Between a 42 mm silicon chip and the 42 mm lapped molybdenum disc beneath it, a thin layer must fill the roughness of both faces so that current and heat cross the whole area. The pair is bedded in once at 18.5 kN, then held dry at 16 kN for 15 years, with up to 700 W passing through at about 125 °C. A silicone ring with a 42.2 mm bore centres everything. Each module has two such joints, which makes 40,000 pieces a year.

The layer has to yield under pressure yet conduct well and stay clean when hot. Annealed fine silver does all three, and blanking from strip gives plain discs with no further forming.

The diameter is 42 mm, the same as the chip and disc. It supports the chip to its edge and leaves 0.1 mm play a side in the ring.

Thickness is 0.3 mm. Its own resistance to heat is 0.0003 / (420 × 0.001385) = 0.0005 K/W, so 700 W costs less than 0.4 K. There is no hole, because nothing has to reach the chip from below.

The part in FreeCAD (millimetres):

```python
"""Lower foil."""

import FreeCAD as App
import Part
from FreeCAD import Vector

CHIP_D = 42
FOIL_T = 0.3
diameter = CHIP_D
height = FOIL_T

result = Part.makeCylinder(diameter / 2, height)
Part.show(result)
```
